This is the swinging foot of a dropout fuse holder. Sizes count from the pivot axis at mid-width; "ahead" is up the fuse tube, "out" is towards it and "below" is away from it. Closed, the tube's top leans 2.5° in from the hinge's upright; places of the hinge, leaves and cams count along that upright.

- Hangs in two 12.6 mm slots, in cheeks 50 mm apart inside and 60 outside
- Passes 100 A to two leaves, 19 mm each side and 13.5 mm below the axis. Each presses with about 40 N and should help opening.
- Fuse tube: fork with a 12.6 mm gap, on a 5 mm pin 19 mm ahead and 26 out; folds 40°; unfolded, its finger rests on a bridge 17 mm out
- Flipper, 19.2 mm wide, turns on a 5 mm pin along the axis; its spring, a 15 mm coil of 1.8 mm wire, braces one leg on this part, which also stops the flipper after 90°
- Clamps the link's 4 mm tail; one spanner
- Recoil: stops on shoulders 15 mm ahead after 4 mm
- Captive to 100° of swing; stops at 168° on ledges 4 mm below the axis
- Lifted by a hookstick finger up to 16 mm
- 500 N at the fork pin
- Outdoors; 30,000 a year

Pivots, contacts, stops and lifting eye all belong on one body, so it is investment cast. Phosphor bronze carries both load and current, and silver keeps the contact faces good.

The 12 mm pivots have 0.6 mm of play, so the holder can be hung from the ground. They span 64 mm, 2 mm past each cheek. Such a loose joint conducts badly, so two cams press on the leaves instead. They touch 5.5 mm ahead of the axis, where 80 N gives 0.44 N m towards opening. Their fronts stand 11 mm ahead and meet the recoil shoulders after 4 mm.

Sectors of 11.5 mm radius keep the holder in until 100°. Arms 8 mm thick land on the ledges at 168°.

A 12 mm lug fits the fork, and its nose stops the fold. The flipper gets a 20 mm slot. The tail's M6 bolt screws into an 8 mm floor. The eye's mouth is 17 mm wide, because at 16 mm a 16 mm finger would have no play and couldn't be counted on to enter. This gives it 1 mm of play and leaves 2 mm of metal on each side; the thickest finger is still to be tried.

CAD program (CadQuery, mm):

```python
"""Trunnion."""

import cadquery as cq
from math import cos, radians, sin, tan

LEAN = 2.5
TUBE_X = 2
TUBE_Z = 50
SLEEVE_D = 31
TOGGLE = (19, 26)
LUG_R = 6
LUG_W = 12
STOP_L = 10
AXLE_HOLE = 5.2
TOGGLE_HOLE = 5.1
PIVOT_D, PIVOT_SPAN, LOBE_SPAN, LOBE_EDGE, FLARE_L, BODY_W, GAP_W = 12, 64, 49, 0.8, 6, 25, 20
SECTOR_R, SECTOR_ANGLE = 11.5, -135  # it runs under the hinge's shoulder and keeps the holder in until it is 100 degrees open
STOP_ARM_L, STOP_ARM_T = 22, 8
HUB_R, BRIDGE_Z, WALL_X, WALL_T, FLOOR_Z, FLOOR_T, CABLE_BOLT_X, CABLE_BOLT_D = 10, 17, 15, 4, -17, 8, 25, 6
CAM_X, CAM_Z, CAM_R, PEG_AT, PEG_D, PEG_SPAN = 5.5, -8, 5.5, (9, 13.5), 4, 36  # the cams leave the leaves after 7 degrees, while the top spring still drives
EYE, EYE_T, EYE_W, KEYHOLE_W, KEYHOLE_TOP = [(21, 29.5), (42, 10), (37, -20)], 2.5, 21, 17, 23  # the mouth gives a 16 mm finger 1 mm of play
WEB_Z = 9.5
FLIPPER_HEEL = 9.5
ARMED = 125
FLIP = 90
FOLD = 40
SWING = 168
COIL_WIRE = 1.8
COIL_D = 15
COIL_LEAN = 20
CAST_R = 1


def polar(radius, angle):
    return radius * cos(radians(angle)), radius * sin(radians(angle))


def outline(corners):
    """A face through corners (x, y) or (x, y, radius)."""
    face = cq.Sketch().face(cq.Wire.makePolygon([cq.Vector(*c[:2]) for c in corners], close=True))
    for corner in corners:
        if len(corner) > 2 and corner[2] > 0:
            x, y, radius = corner
            face.reset().vertices(cq.selectors.NearestToPointSelector((x, y, 0))).fillet(radius)
    return face.reset()


ANVIL_Z = FLIPPER_HEEL * sin(radians(-ARMED - FLIP)) + WEB_Z * cos(radians(-ARMED - FLIP))
SPRING_SEAT = [((COIL_D + COIL_WIRE) / 2 / cos(radians(COIL_LEAN)) - z * tan(radians(COIL_LEAN)), z) for z in (ANVIL_Z, BRIDGE_Z + 3)]
GAP = [(-20, FLOOR_Z), (WALL_X, FLOOR_Z), (WALL_X, ANVIL_Z), *SPRING_SEAT, (-20, BRIDGE_Z + 3)]
KEYHOLE = [(-KEYHOLE_W / 2, FLOOR_Z + FLOOR_T, 1), (KEYHOLE_W / 2, FLOOR_Z + FLOOR_T, 1), (KEYHOLE_W / 2, KEYHOLE_TOP, 7.5), (-KEYHOLE_W / 2, KEYHOLE_TOP, 7.5)]


def lifting_eye():
    back, floor = WALL_X + WALL_T, FLOOR_Z + FLOOR_T
    arc = cq.Edge.makeThreePointArc(*[cq.Vector(x, z) for x, z in EYE])
    centre, scale = arc.arcCenter(), 1 - EYE_T / arc.radius()
    inner = [(centre.x + (x - centre.x) * scale, centre.y + (z - centre.y) * scale) for x, z in EYE]
    eye = (
        cq.Workplane("XZ", origin=(0, EYE_W / 2, 0))
        .moveTo(*EYE[0])
        .threePointArc(EYE[1], EYE[2])
        .lineTo(*inner[2])
        .threePointArc(inner[1], inner[0])
        .close()
        .extrude(EYE_W)
    )
    foot = (
        cq.Workplane("XZ", origin=(0, EYE_W / 2, 0))
        .placeSketch(outline([(WALL_X, FLOOR_Z, 1.5), (EYE[2][0], FLOOR_Z), (EYE[2][0] + 4, floor), (back, floor), (back, 0), (WALL_X, 0)]))
        .extrude(EYE_W)
    ) if EYE[2][1] == FLOOR_Z else (
        cq.Workplane("XZ", origin=(0, EYE_W / 2, 0))
        .placeSketch(outline([(WALL_X, FLOOR_Z, 1.5), (EYE[2][0], FLOOR_Z), (EYE[2][0] + 4, floor), (back, floor), (back, 0), (WALL_X, 0)]))
        .extrude(EYE_W)
    )
    side = [(EYE_W / 2, -TUBE_Z, 0), (EYE_W / 2, KEYHOLE_TOP - 3, 10), (LUG_W / 2, KEYHOLE_TOP + 2, 0), (LUG_W / 2, TUBE_Z, 0)]
    envelope = cq.Workplane("YZ").placeSketch(outline(side + [(-y, z, r) for y, z, r in reversed(side)])).extrude(TUBE_Z)
    keyhole = cq.Workplane("YZ", origin=(back, 0, 0)).placeSketch(outline(KEYHOLE)).extrude(TUBE_Z)
    return eye.union(foot).intersect(envelope).cut(keyhole)


def lobes():
    """Beside each pivot, upright in the hinge: the sector, the contact cam, past centre so that its leaf urges the holder open, and the stop arm."""
    profile = (
        cq.Sketch()
        .circle(SECTOR_R)
        .polygon([(0, 0), polar(2 * SECTOR_R, SECTOR_ANGLE), (2 * CAM_X, 2 * CAM_Z), (0, 0)], mode="i")
        .push([(CAM_X, CAM_Z)])
        .circle(CAM_R)
        .reset()
        .push([(CAM_X, CAM_Z / 2)])
        .rect(2 * CAM_R, -CAM_Z)
        .reset()
        .push([polar(STOP_ARM_L / 2, 180 - SWING)])
        .rect(STOP_ARM_L, STOP_ARM_T, angle=180 - SWING)
        .reset()
        .circle(PIVOT_D / 2 - 1)
        .clean()
        .reset()
        .vertices(-cq.selectors.NearestToPointSelector((CAM_X + CAM_R, CAM_Z, 0)))
        .fillet(CAST_R)
        .reset()
    )
    return (
        cq.Workplane("XZ", origin=(0, LOBE_SPAN / 2, 0))
        .placeSketch(profile)
        .extrude(LOBE_SPAN)
        .faces("|Y")
        .edges()
        .chamfer(LOBE_EDGE)
    )


machined = True

back = WALL_X + WALL_T
trunnion = (
    cq.Workplane("XZ", origin=(0, BODY_W / 2, 0))
    .placeSketch(outline([(-HUB_R, -HUB_R, HUB_R - 0.5), (back, -HUB_R, 5), (back, 5, 10), (WALL_X - 1, BRIDGE_Z, 2.5), (TUBE_X, BRIDGE_Z, 1), (-HUB_R, 4, HUB_R - 0.5)]))
    .extrude(BODY_W)
    .faces("|Y")
    .edges()
    .fillet(CAST_R)
)

# pivots, flared into the body
flank = [(0, PIVOT_SPAN / 2, 0), (PIVOT_D / 2, PIVOT_SPAN / 2, CAST_R), (PIVOT_D / 2, BODY_W / 2 + FLARE_L, 4), (HUB_R - CAST_R - 0.2, BODY_W / 2, 0)]
pivots = (
    cq.Workplane("XY")
    .placeSketch(outline([(x, -y, r) for x, y, r in flank] + flank[::-1]))
    .revolve(360, (0, 0, 0), (0, 1, 0))
)
trunnion = trunnion.union(pivots).union(lobes().rotate((0, 0, 0), (0, 1, 0), -LEAN))
trunnion = trunnion.cut(cq.Workplane("YZ", origin=(back, 0, 0)).placeSketch(outline(KEYHOLE)).extrude(TUBE_Z))

pegs = cq.Workplane("XZ", origin=(0, PEG_SPAN / 2, 0)).center(*PEG_AT).circle(PEG_D / 2).extrude(PEG_SPAN)
trunnion = trunnion.union(pegs)

# toggle lug
lug = cq.Workplane("XZ", origin=(0, LUG_W / 2, 0)).center(*TOGGLE).circle(LUG_R).extrude(LUG_W)
web = (
    cq.Workplane("XZ", origin=(0, LUG_W / 2, 0))
    .polyline([(back - 9, BRIDGE_Z - 5), (back - 1, BRIDGE_Z - 11), (TOGGLE[0] + 4, TOGGLE[1]), (TOGGLE[0] - 5, TOGGLE[1])])
    .close()
    .extrude(LUG_W)
)
# its nose stops the folded toggle
reach = TUBE_Z - SLEEVE_D / 2 - TOGGLE[1]
nose = (
    cq.Workplane("XZ", origin=(TOGGLE[0], LUG_W / 2, TOGGLE[1]))
    .placeSketch(outline([(0, 0), (LUG_R, 1), (STOP_L, reach - 3), (STOP_L, reach, 1), (STOP_L - 5, reach, 3), (-1, LUG_R - 0.2)]))
    .extrude(LUG_W)
    .rotate((TOGGLE[0], 0, TOGGLE[1]), (TOGGLE[0], 1, TOGGLE[1]), FOLD)
)
trunnion = trunnion.union(lug.union(web).union(nose)).union(lifting_eye())

# room for the flipper, with the anvil that it strikes
trunnion = trunnion.cut(cq.Workplane("XZ", origin=(0, GAP_W / 2, 0)).polyline(GAP).close().extrude(GAP_W))

if machined:
    axle_hole = cq.Workplane("XZ", origin=(0, PIVOT_SPAN, 0)).circle(AXLE_HOLE / 2).extrude(2 * PIVOT_SPAN)
    toggle_hole = cq.Workplane("XZ", origin=(0, PIVOT_SPAN, 0)).center(*TOGGLE).circle(TOGGLE_HOLE / 2).extrude(2 * PIVOT_SPAN)
    cable_bolt = cq.Workplane("XY", origin=(CABLE_BOLT_X, 0, FLOOR_Z)).circle(CABLE_BOLT_D / 2).extrude(FLOOR_T)
    trunnion = trunnion.cut(axle_hole).cut(toggle_hole).cut(cable_bolt)

result = trunnion
```
